- Rear shell of an outdoor IP65 wall box for live DC parts; -30 to 70 °C; 20,000 yearly, some with other entries.
- Datum: back centre; x right, y up, z forward (mm).
- Lid: 250 x 350, lands at z 118. Its sponge seal, centred 4.3 inside that outline, is pressed to z 124.4.
- Hinge pins, 3.3: x -131, z 118, y ±115; lid lugs 20.6 apart; 50 N each.
- Latch rivets, 3: x 128.7, z 112, y ±115; cheeks 20.6 apart; 150 N. Shut levers rest at x 134.2.
- Device plate: underside z 15.5; screws x ±90, y 140 and -100; pushed at (±100, -20).
- Wall brackets, 18 wide, splayed 25°: screws x ±100, y 56 and -147.
- Bottom entries (x, z): M12 plugs, x -97 to 40.5 every 27.5, z 38 and 70, 50 N; M20 (95, 84), (95, 30); M16 (68, 57); M12 vent (66, 22).
- Padlock: (128.3, -55.5).

The shell must stay tight although some two dozen things fasten to it. It is injection moulded in UV-stabilised, flame-retardant PC-ABS with 2.5 mm walls and 1.5° of draft.

- **Seal:** a tongue, 1.8 mm wide at its rounded tip, rises 6.4 mm from the flange. The flange beside it stops the lid.
- **Screws:** every boss is blind, with about 2 mm of plastic left at its end, so no screw opens a leak.
- **Hinges and latches:** knuckles and lugs are 20 mm long, which leaves 0.3 mm a side. Pairs of 3.2 mm outside braces carry their load down the side walls, and a fin stops each shut lever.
- **Brackets:** ribs 1.5 mm high on both sides keep them from turning.
- **Entries:** they are milled after moulding, so one mould serves all versions. Their wall is 3.5 mm thick, 2.7 times as stiff as 2.5 mm, for the plugs' push.
- **Lip:** it covers the top joint against rain.

CAD program (build123d, mm):

```python
"""Base."""

from math import radians, tan
from build123d import *

WIDTH, HEIGHT, DEPTH = 250, 350, 150
CORNER = 10
TUB_CORNER = 14
WALL, ENTRY_WALL, RIM, ROOT_R, PLAY = 2.5, 3.5, 2, 0.7, 0.3
DRAFT, RIB_DRAFT, CORE_DRAFT = 1.5, 1, 0.5
FLANGE_BACK, JOINT, FLANGE_FRONT = 108, 118, 130
TUB_INSET = 6
EDGE_R = 4
LIP_WIDTH, LIP_TOP, LIP_FRONT = 235, 178.5, 124
TAB_OUT = 8.3
TAB_T = 3
LOCK, LOCK_D = (128.3, -55.5), 5
SEAL_INSET = 4.3
CORD = 5
SQUEEZE = 0.38
TONGUE = 2
GROOVE_FLOOR = FLANGE_FRONT - WALL
BOSS_D, PILOT, PILOT_DEPTH, SPRUE_PAD = 8.6, 3.45, 12.5, 7
STATIONS = (115, -115)
HINGE_X = -131
KNUCKLE_R = 5
KNUCKLE = 20
BRACE_Y, BRACE_T, BRACE_BACK = 8, 3.2, 6
PIN_HOLE = 3.5
HOOK_T = 2.2
LUG_X, LUG_BACK, LUG_FRONT = 134, 105.5, 124
LUG_R = 4  # the ends of the latch lever's wire loop swing round this corner, 0.8 clear
PIVOT = (128.7, 112)
RIVET_D = 3
LEVER_REACH = 5.5
CHEEK_END = 19
PIVOT_PLAY = 0.2
STRINGS, INPUT_X, INPUT_PITCH, FRONT_ROW = 6, -97, 27.5, 70
REAR_ROW, OUTPUT_X = 38, 95
PLUS_INPUTS = [(INPUT_X + i * INPUT_PITCH, FRONT_ROW) for i in range(STRINGS)]
MINUS_INPUTS = [(x, REAR_ROW) for x, _ in PLUS_INPUTS]
OUTPUTS, EARTH_ENTRY, VENT = [(OUTPUT_X, 84), (OUTPUT_X, 30)], (68, 57), (66, 22)  # staggered for a spanner
INPUT_HOLE = 12.2
INPUT_FLAT = 5.4
INPUT_R = 3.5
ROUND_HOLES = [(20.3, OUTPUTS), (16.3, [EARTH_ENTRY]), (12.3, [VENT])]  # IEC 62444 M20, M16, M12
FOOT_X = 100
FOOT_TOP = 56
FOOT_BOTTOM = -147
FOOT_SPLAY = 25
FOOT_WIDTH = 18
FOOT_END = 7
FEET = [Location((s * FOOT_X, y, 0), 90 - s * (90 - splay))
        for s in (1, -1) for y, splay in ((FOOT_TOP, FOOT_SPLAY), (FOOT_BOTTOM, -FOOT_SPLAY))]
FOOT_RIB = 1.5
PLATE_Y = 20
PLATE_Z = 15.5
PLATE_SCREWS = [(x, PLATE_Y + y) for x in (-90, 90) for y in (-120, 120)]
PLATE_RESTS = [(-100, -20), (100, -20)]  # take the push that snaps a device on
CUT = Mode.SUBTRACT


def level(x, y, z0, z1):
    """The plane through (x, y, z0) that faces z1."""
    return Plane((x, y, z0), (1, 0, 0), (0, 0, z1 - z0))


def block(x, y, z0, z1, w, h, r, mode=Mode.ADD, draft=RIB_DRAFT):
    """A rounded block, w x h at z0, that narrows towards z1."""
    with BuildSketch(level(x, y, z0, z1)) as outline:
        RectangleRounded(w, h, r)
    extrude(outline.sketch, abs(z1 - z0), taper=draft, mode=mode)


def post(x, y, z0, z1, d, mode=Mode.ADD, draft=0):
    with BuildSketch(level(x, y, z0, z1)) as outline:
        Circle(d / 2)
    extrude(outline.sketch, abs(z1 - z0), taper=draft, mode=mode)


def tier(inset, z0, z1, mode=Mode.ADD, corner=CORNER):
    """One step of the enclosure's outline."""
    block(0, 0, z0, z1, WIDTH - 2 * inset, HEIGHT - 2 * inset, corner - inset, mode, DRAFT)


def edges_at(piece, z):
    return piece.edges().filter_by(Plane.XY).filter_by_position(Axis.Z, z - 0.01, z + 0.01)


def lug(section, length, draft=RIB_DRAFT, reach=DEPTH - JOINT):
    """An upright lug whose ends have draft both ways from the parting."""
    lean = reach * tan(radians(draft))
    with BuildPart() as piece:
        extrude(section, length / 2, both=True)
        with BuildSketch(Plane.YZ):
            Polygon((0, JOINT - reach), (length / 2 - lean, JOINT - reach), (length / 2, JOINT),
                    (length / 2 - lean, JOINT + reach), (0, JOINT + reach), align=None)
            mirror(about=Plane.YZ)
        extrude(amount=WIDTH, both=True, mode=Mode.INTERSECT)
    return piece.part


def cross_hole(x, z, d):
    with Locations((x, 0, z)):
        Cylinder(d / 2, HEIGHT, rotation=(90, 0, 0), mode=CUT)


def entry(x, z):
    """A place on the outside of the bottom wall; its z points out of the box."""
    return Location((x, TUB_INSET - HEIGHT / 2 + (JOINT - z) * tan(radians(DRAFT)), z), (90 + DRAFT, 0, 0))


entries = True

side, tongue_top = WIDTH / 2, GROOVE_FLOOR - CORD * (1 - SQUEEZE)
root, stop = side - TUB_CORNER, PIVOT[0] + LEVER_REACH
with BuildSketch(Plane.XZ) as knuckle:
    with Locations((HINGE_X, JOINT)):
        Circle(KNUCKLE_R)
        Rectangle(-HINGE_X - side + 1, TAB_T, align=(Align.MIN, Align.MAX))
with BuildSketch(Plane.XZ) as nose:
    with BuildLine():
        back = LUG_X - (JOINT - LUG_BACK) * tan(radians(RIB_DRAFT))
        line = Polyline((side + 2.5, LUG_FRONT), (side + 2.4, LUG_FRONT + 1.5), (side + 0.8, LUG_FRONT + 1.5),
                        (side + 0.6, JOINT), (side - 1, JOINT), (side - 0.8, LUG_BACK), (back, LUG_BACK), (LUG_X, JOINT))
        TangentArc(line @ 0, line @ 1, tangent=(1, 0))
    make_face()
    fillet(vertices().group_by(Axis.Y)[0].sort_by(Axis.X)[-1], LUG_R)
with BuildSketch(Plane.XZ) as brace:
    Polygon((root, BRACE_BACK), (side - 2.5, BRACE_BACK), (side + 0.3, JOINT - 1), (root, JOINT - 1), align=None)
    mirror(about=Plane.YZ)
    Polygon((HINGE_X - 4.5, JOINT - 1), (1 - side, LUG_BACK), (1 - side, JOINT - 1), align=None)
with BuildPart() as cheeks:
    for s in (-1, 1):
        block(0, s * ((FOOT_WIDTH + FOOT_RIB) / 2 + PLAY), 0, -FOOT_RIB, 2 * FOOT_END, FOOT_RIB, 0.5)
with BuildPart() as base:
    # rain lip, and the flange, hollow from behind
    block(0, LIP_TOP - 5, JOINT, LIP_FRONT, LIP_WIDTH, 10, RIM)
    fillet(edges_at(base, LIP_FRONT), 1.2)
    block(0, 0, LIP_FRONT, JOINT, WIDTH, 2 * (LIP_TOP - WALL), 1, CUT)
    block(0, LIP_TOP - 5, JOINT, FLANGE_BACK, LIP_WIDTH, 10, RIM)
    tier(0, JOINT, FLANGE_BACK)
    tier(RIM, FLANGE_BACK, JOINT - WALL, CUT)
    block(0, LIP_TOP - 5 - WALL, FLANGE_BACK, JOINT - WALL, LIP_WIDTH - 2 * WALL, 10, 1, CUT)
    # tub and sealing tongue
    tier(TUB_INSET, JOINT, 0, corner=TUB_CORNER)
    fillet(edges_at(base, 0), EDGE_R)
    tier(SEAL_INSET - TONGUE / 2, JOINT, tongue_top)
    tier(SEAL_INSET + TONGUE / 2, tongue_top, JOINT, CUT)
    fillet(edges_at(base, tongue_top).filter_by_position(Axis.Y, -HEIGHT, HEIGHT / 2), ROOT_R)
    # hinge knuckles and latch lugs
    for y in STATIONS:
        with Locations((0, y)):
            add([lug(knuckle.sketch, KNUCKLE), lug(nose.sketch, KNUCKLE)])
        # braces that carry the gasket's load into the walls, the shut lever's stop, and coring
        with Locations((0, y - BRACE_Y), (0, y + BRACE_Y)):
            add(lug(brace.sketch, BRACE_T, CORE_DRAFT, JOINT))
        block((root + stop) / 2, y, JOINT, PIVOT[1] - CHEEK_END, stop - root, HOOK_T, 0.8, draft=CORE_DRAFT)
        for cell in (y - 4.2, y + 4.2):
            block(PIVOT[0], cell, LUG_BACK, JOINT - RIM, 6, 5.6, 0.8, CUT)
            block(PIVOT[0] + 0.6, cell, JOINT - RIM, LUG_FRONT - 3, 4, 4.6, 0.5, CUT)
    cross_hole(HINGE_X, JOINT, PIN_HOLE)
    cross_hole(*PIVOT, RIVET_D + PIVOT_PLAY)
    # inside; the bottom wall is thicker for the plugs' push
    inset, extra = TUB_INSET + WALL, ENTRY_WALL - WALL
    block(0, extra / 2, JOINT, WALL, WIDTH - 2 * inset, HEIGHT - 2 * inset - extra, TUB_CORNER - inset, CUT, DRAFT)
    fillet(edges_at(base, WALL), EDGE_R - WALL)
    # lock eye, thin and flared, so that a padlock's bow passes
    block(side + (TAB_OUT - TAB_T) / 2, LOCK[1], JOINT, JOINT - TAB_T, TAB_OUT + TAB_T, 12, TAB_T)
    post(*LOCK, JOINT - TAB_T, JOINT, LOCK_D + 1, CUT, 9)
    # blind bosses for the plate
    for x, y in PLATE_SCREWS + PLATE_RESTS:
        post(x, y, WALL, PLATE_Z, BOSS_D, draft=CORE_DRAFT)
        post(x, y, PLATE_Z, RIM, PILOT, CUT, CORE_DRAFT)
    # blind bosses for the wall lugs, and ribs that keep these from turning
    for x, y, _ in [foot.position for foot in FEET]:
        post(x, y, WALL, PILOT_DEPTH + RIM, BOSS_D, draft=CORE_DRAFT)
        post(x, y, 0, PILOT_DEPTH, PILOT, CUT, CORE_DRAFT)
    with Locations(FEET):
        add(cheeks.part)
    fillet(edges_at(base, WALL).filter_by(lambda edge: edge.is_closed), ROOT_R)
    post(0, 0, 0, -FOOT_RIB, SPRUE_PAD, draft=DRAFT)  # the sprue is cut off here
    if entries:
        with BuildSketch(*[entry(*at) for at in PLUS_INPUTS + MINUS_INPUTS]):
            Circle(INPUT_HOLE / 2)
            split(bisect_by=Plane.YZ.offset(INPUT_FLAT), keep=Keep.BOTTOM)
            fillet(vertices(), INPUT_R)
        for d, places in ROUND_HOLES:
            with BuildSketch(*[entry(*at) for at in places]):
                Circle(d / 2)
        extrude(amount=2 * ENTRY_WALL, both=True, mode=CUT)

result = base.part
```
